Design the grease-tight case of a worm drive that turns a robot's turret or its climbing arms; 200 a year. Take the wheel's axis and mid-plane as datum: the wheel is 106 mm across, its clutch reaches 22.6 mm below the mid-plane, and an encoder head reaches 55.8 mm from the axis. A 35 × 47 × 7 bearing or seal lies from 24 to 31 mm below. The worm runs along x at y = −62.5 in two 15 × 32 × 9 bearings with outer faces at x = ±44; its motor, with a 32 mm pilot 2 mm long and four M4 screws on a 36 mm square, sits at x = −54; an 8 mm shim ring fills the bore between pilot and bearing. The flat base is 24 mm above, with M5 threads at (±46, −92) and (±46, 46) and 6 mm dowels at (−34, −92) and (55, 35). The encoder's 2.5 mm lead must get out. Peak wheel torque is 250 N m.

At 250 N m the wheel pushes the worm endways with 250 / 0.05 = 5 kN, so both worm bearings belong in one solid piece. I mill it from 6061 plate, open toward the base: wheel and clutch enter there, and the base serves as the lid.

The wheel's room is 113 mm across, which clears the encoder head by 0.7 mm, inside a 2.5 mm wall. The floor is 2.2 mm thick, 0.7 mm below the clutch. A 53 mm boss under it gives the 47 mm bearing or seal its full length, against a 2 mm lip.

Worm bearings and motor pilot are all 32 mm, so one bore from the motor's end makes all three seats in line. It stops at a shoulder at x = 44 that takes the thrust one way; the other way it goes through the shim ring to the motor's pilot. The barrel round it has a 2.5 mm wall.

Feet 5.5 mm thick carry the screws and dowels. A 6 mm side hole takes a grommet for the lead.

CAD program (CadQuery, mm):

```python
"""Gear case."""

import math
import cadquery as cq

WORM_MODULE = 2
WORM_D = 25
WORM_TEETH = 50
WORM_AXIS = (WORM_MODULE * WORM_TEETH + WORM_D) / 2
WORM_BASE = 24
WORM_SPAN = 35
WORM_END = 54
WORM_FEET, WORM_DOWELS = [(x, y) for x in (-46, 46) for y in (-92, 46)], [(-34, -92), (55, 35)]
CASE_R, CASE_WALL, CASE_BARREL, CASE_FLOOR = 59, 2.5, 18.5, -25.5
WORM_MOTOR_SCREWS = [(x, y) for x in (-18, 18) for y in (-18, 18)]
PITCH = {4: 0.7}
CORE = {4: 3.3}
CLEAR = {5: 5.5}
TIGHT = 0.02  # off a bore that a bearing or a dowel is pressed into


def tap(m, depth):
    """Threads at their major diameter; a blind one is drilled three pitches deeper."""
    drilled = depth + round(3 * PITCH[m])
    core = CORE[m] / 2
    return (
        cq.Workplane("XZ")
        .polyline([(0, 0), (m / 2, 0), (m / 2, -depth), (core, -depth), (core, -drilled), (0, -drilled - 0.3 * CORE[m])])
        .close()
        .revolve(360, (0, 0), (0, 1))
        .val()
    )


def slab(points, z0, z1):
    return cq.Workplane("XY", origin=(0, 0, z0)).polyline(points).close().extrude(z1 - z0)


def inside_corner(edge):
    """The upright edges that a mill leaves round: where the round meets another part, and the barrel's step."""
    c = edge.Center()
    on_round = abs(math.hypot(c.x, c.y) - CASE_R) < 0.01 and abs(c.y) > 1
    on_step = math.hypot(c.x + 28, c.y + WORM_AXIS + CASE_BARREL) < 0.01
    return on_round or on_step


def case_outline(z0, z1, *parts):
    """The round of the gear case, blended into its other parts."""
    body = cq.Workplane("XY", origin=(0, 0, z0)).circle(CASE_R).extrude(z1 - z0)
    for part in parts:
        body = body.union(part)
    return body.edges("|Z").filter(inside_corner).fillet(8.5)


# for the grommet of the encoder's lead
READER_LEAD = cq.Workplane(cq.Plane((-math.sqrt(CASE_R ** 2 - 20 ** 2) - 2, 20, 12), (0, 1, 0), (-1, 0, 0)))


def strip(x0, x1, y):
    return [(x0, -20), (x0, y), (x1, y), (x1, -20)]


flange, foot = strip(-WORM_END, 13 - WORM_END, -WORM_AXIS - 23), WORM_FEET[0][1] - 6
barrel = [
    (-WORM_END, -20),
    (-WORM_END, -WORM_AXIS - 23),
    (13 - WORM_END, -WORM_AXIS - 23),
    (-28, -WORM_AXIS - CASE_BARREL),
    (WORM_END - 4, -WORM_AXIS - CASE_BARREL),
    (WORM_END - 4, -20),
]
ear = (
    slab([(30, 30), (30, 50), (50, 54), (62, 36), (56, 12)], CASE_BARREL, WORM_BASE)
    .edges(">X or >Y")
    .fillet(4)
)
motor = cq.Workplane(cq.Plane((-WORM_END, -WORM_AXIS, 0), (0, 1, 0), (-1, 0, 0)))
top = cq.Workplane("XY", origin=(0, 0, WORM_BASE))
thread = tap(4, 9)

case = (
    case_outline(CASE_FLOOR, -CASE_BARREL, slab(flange, CASE_FLOOR, -CASE_BARREL))
    .union(case_outline(-CASE_BARREL, CASE_BARREL, slab(barrel, -CASE_BARREL, CASE_BARREL)))
    .union(
        case_outline(
            CASE_BARREL,
            WORM_BASE,
            slab(strip(-WORM_END, -27, foot), CASE_BARREL, WORM_BASE),
            slab(strip(38, WORM_END, foot), CASE_BARREL, WORM_BASE),
            ear,
            ear.mirror("YZ"),
        )
    )
    .union(
        cq.Workplane("XY", origin=(0, 0, CASE_FLOOR))
        .circle(26.5)
        .extrude(-(CASE_FLOOR + WORM_BASE + 9))
    )
)

case = (
    case
    .copyWorkplane(top)
    .hole(2 * (CASE_R - CASE_WALL), WORM_BASE - CASE_FLOOR - 2.2)
    .copyWorkplane(cq.Workplane("XY", origin=(0, 0, CASE_FLOOR + 2.2)))
    .hole(47 - TIGHT, CASE_FLOOR + 2.2 + WORM_BASE + 7)
    .copyWorkplane(cq.Workplane("XY", origin=(0, 0, -WORM_BASE - 7)))
    .hole(43, 2)
    .copyWorkplane(motor)
    .hole(32 - TIGHT, WORM_END + WORM_SPAN + 9)
    .copyWorkplane(motor)
    .hole(25, WORM_END + WORM_SPAN + 11)
    .copyWorkplane(motor)
    .pushPoints(WORM_MOTOR_SCREWS)
    .cutEach(lambda loc: thread.moved(loc), True)
    .copyWorkplane(top)
    .pushPoints(WORM_FEET)
    .hole(CLEAR[5], WORM_BASE - CASE_BARREL)
    .copyWorkplane(top)
    .pushPoints(WORM_DOWELS)
    .hole(6.03, WORM_BASE - CASE_BARREL)
    .copyWorkplane(READER_LEAD)
    .hole(6, 9)
)

result = case
```
